A delivery drone stands on four legs. This piece joins the two legs of one side to the deck above and to the parachute. 200 a year; one piece must serve both sides, turned half round.

Datum: x from midway between the legs, y from the aircraft's centre line, z from the ground.
- Deck underside at z 200.5: M3 at x ±110 and ±180, y 125.5, and at x ±42, y 104. Parachute eye, M5, at x 19, y 104; on the piece that is turned round, it comes at x −19.
- Cross-bulkheads lie against y 114: M3 at x ±217, z 67, 125 and 183.
- Belly skin's inside at z 49.4: M4 at x ±195 and ±214, y 104. Between x ±181 the skin arches up, to z 113.4 at most.
- Cargo liner between x ±140: its side is at y 114.5 at z 100 and leans in to 110 at z 196.
- A latch pin and a sensor's beam pass through between x −24 and 10, z 173 to 190.
- The latch's cable comes out through the piece at x −170, z 164, and is tied to it at x −63, z 188; on the piece that is turned round, at x 170 and 63.
- Loads: 1 kN up at each leg, at x ±227, y 135, where the cross-bulkheads take the sideways tilt; 590 N up at the eye.

Everything this piece joins lies near one upright plane, so it is a 1.5 mm sheet on edge with folded tabs. It is laser-cut and bent from 5052-H32, which takes a 2 mm inside radius.

The web is a girder 63.5 mm deep beside the cargo liner. It is cut away below z 130, 0.8 mm clear of the liner, which widens downward into the web's plane. It runs down into a leg at each end. 5052-H32 yields at about 190 MPa.

The girder needs this depth, and can't have large windows beside the middle one. If the six deck screws share the load alike, 333 N each, it is bent at x 70 by 1,000 x 157 − 333 x (110 + 40) = 107,000 N mm. Cut away below z 150, with a 52 x 20 mm window there, it would keep strips 12 and 11.5 mm deep, with their middles 31.8 mm apart: 107,000 / 31.8 / (11.5 x 1.5) gives 195 MPa, and the shear across the window, 167 N x 26 mm / 36 mm³, adds 120 MPa, which makes 315 MPa. So it has only 6 x 3 mm slots, at x ±63, z 181, for the cable's tie. The worst bending beyond the middle tab, which stiffens the rest, is 113,000 N mm at x 52 and gives 113,000 / (1.5 x 63.5² / 6) = 112 MPa; at the slots it is about 120 MPa.

The leg can't have a large window, either. One 46 mm wide would leave two strips of about 18 and 19 mm, with their middles at x 162 and 213 at z 125. The leg stands at x 227, outside both, so the outer one would take more than the whole load: 1,000 N x 65 / 51 is about 1,270 N. This must pass inward through the strip over the window, 17.5 mm deep, and the deck screw at x 180 takes only 333 N of it. Even with both ends held stiffly, that strip would be bent by (1,270 x 24 + 940 x 22) / 2 = 25,600 N mm, and 25,600 / (1.5 x 17.5² / 6) gives about 330 MPa. So the leg has only a 24 mm hole at x ±170, z 164, for the latch's cable. It is worst at its lowest screw, z 67, where it is 40 mm wide with its middle at x 202: 1,000 / (40 x 1.5) + 1,000 x 25 / (1.5 x 40² / 6) gives 79 MPa, and the screw hole brings it to about 100 MPa.

The outer deck tabs fold outward, the middle and foot tabs inward, each to its given screws. Holes for pressed-in nuts sit 10 mm off the web, so one person can drive the screws. A 54 x 20 mm window passes latch pin and beam. The eye's hole is repeated at x −19, which makes one piece fit both sides.

The model, in build123d:

```python
"""Side frame. Carries arms, battery and cargo to the legs, and to the parachute at its middle tab.

It is drawn lying flat: y is the height over the ground, z = 0 is the face at the brief's y 114, and +z points outward.
x runs the other way, which makes no difference, as both halves are alike.
"""

from build123d import *

ARM_Z = 230
WATERLINES = [
    (48, -270, 240, 150, 3.9),
    (62, -284, 256, 159, 3.7),
    (90, -303, 286, 170, 3.3),
    (125, -324, 320, 180, 3),
    (160, -337, 344, 189, 2.75),
    (195, -328, 349, 198, 2.68),
    (230, -303, 326, 205, 2.88),
    (256, -268, 292, 195, 2.7),
    (277, -222, 254, 168, 2.4),
    (292, -173, 200, 140, 2.3),
    (302, -130, 144, 116, 2.15),
    (309, -98, 98, 98, 2),
]
FLOOR_Z = WATERLINES[0][0]
WALL = 1.4
LEG_CENTRE = -15
CLAMP_BELOW = 28
PLATE_T = 1.5
DECK_Z = ARM_Z - CLAMP_BELOW
UNDER_DECK = DECK_Z - PLATE_T
CLINCH_HOLE = {3: 4.2, 4: 5.4}
CLINCH_EDGE = {3: 6, 4: 7}
BULKHEAD_X = 207
BEND_R, TAB_RELIEF, TAB_HOLE = 2, 7, 10  # a tab's screws stand so far from the web
FRAME_Z = (FLOOR_Z + WALL, UNDER_DECK)
WEB_Z = (FRAME_Z[0] + TAB_RELIEF, FRAME_Z[1] - TAB_RELIEF)
CORNER_SCREW_Z = [67, 125, 183]
SIDE_TOP_TABS, SIDE_FOOT_TAB, SIDE_MIDDLE_TAB = [(92, 132, [110]), (160, 200, [180])], (187, 222, [195, 214]), (-52, 52, [-42, 42])
SIDE_ARCH = [(147, 130), (SIDE_FOOT_TAB[0], 58)]
SIDE_WINDOWS = [(0, 181, 54, 20, 6), (63, 181, 6, 3, 1)]  # for latch pin and beam, and for the cable's tie: x, z, width, height, corner radius
CABLE_HOLES, CABLE_HOLE_D = [(-170, 164), (170, 164)], 24
BRIDLE_X = 4


def block(x0, x1, y0, y1, z0, z1):
    return Solid.make_box(x1 - x0, y1 - y0, z1 - z0, Plane((x0, y0, z0)))


def rod(diameter, start, end):
    way = Vector(end) - Vector(start)
    return Solid.make_cylinder(diameter / 2, way.length, Plane(start, z_dir=way))


def tab(edge, at, span, thread=3, fold=1, more=()):
    """A square flange whose outer face lies at x or y = at; fold is 1 toward +z.

    Gives its place (x off the web, y along the bend), its ends, its height over the web, fold, and its holes as (y, diameter).
    """
    turn, sense = {"right": (0, 1), "top": (90, -1), "left": (180, -1), "bottom": (270, 1)}[edge]
    place = (Pos(0, at) if turn % 180 else Pos(at, 0)) * Rot(0, 0, turn)
    holes = [(along, CLINCH_HOLE[thread]) for along in span[2]] + list(more)
    return place, sorted(sense * end for end in span[:2]), TAB_HOLE + CLINCH_EDGE[thread], fold, [(sense * along, d) for along, d in holes]


def both_ends(span):
    start, end, screws = span
    return [span, (-start, -end, [-along for along in screws])]


SIDE_TABS = [tab("top", FRAME_Z[1], span) for pair in SIDE_TOP_TABS for span in both_ends(pair)] + [tab("bottom", FRAME_Z[0], span, 4, -1) for span in both_ends(SIDE_FOOT_TAB)]
SIDE_TABS += [tab("top", FRAME_Z[1], SIDE_MIDDLE_TAB, 3, -1, [(side * (BRIDLE_X - LEG_CENTRE), 5.3) for side in (-1, 1)])]


def side_web():
    """In x and z: a girder over the arch, with a leg at each end."""
    start, end, _ = SIDE_FOOT_TAB
    half = [*SIDE_ARCH, (start, WEB_Z[0]), (end, WEB_Z[0]), (end, WEB_Z[1])]
    with BuildSketch() as web:
        Polygon(*half, *[(-x, z) for x, z in half[::-1]], align=None)
        fillet(web.vertices().group_by(Axis.Y)[-2], 20)  # where the girder meets the legs
        for x, z, width, height, radius in SIDE_WINDOWS:
            with Locations({(x, z), (-x, z)}):
                RectangleRounded(width, height, radius, mode=Mode.SUBTRACT)
        with Locations(CABLE_HOLES):
            Circle(CABLE_HOLE_D / 2, mode=Mode.SUBTRACT)
        with Locations([(side * (BULKHEAD_X + TAB_HOLE), z) for z in CORNER_SCREW_Z for side in (-1, 1)]):
            Circle(1.7, mode=Mode.SUBTRACT)
    return web.sketch


web = side_web()
tabs = SIDE_TABS

with BuildPart() as sheet:
    extrude(web, amount=PLATE_T)
    for place, ends, height, fold, holes in tabs:
        with BuildPart(mode=Mode.PRIVATE) as flange:
            for inset, mode in ((0, Mode.ADD), (PLATE_T, Mode.SUBTRACT)):
                angle = block(-TAB_RELIEF, -inset, *ends, inset, PLATE_T + height)
                add(angle.fillet(BEND_R + PLATE_T - inset, angle.edges().group_by(Axis.Z)[0].group_by(Axis.X)[-1]), mode=mode)
            add([rod(d, (-PLATE_T, y, PLATE_T + TAB_HOLE), (0, y, PLATE_T + TAB_HOLE)) for y, d in holes], mode=Mode.SUBTRACT)
        add(place * (flange.part if fold > 0 else flange.part.mirror(Plane.XY.offset(PLATE_T / 2))))

result = sheet.part
```
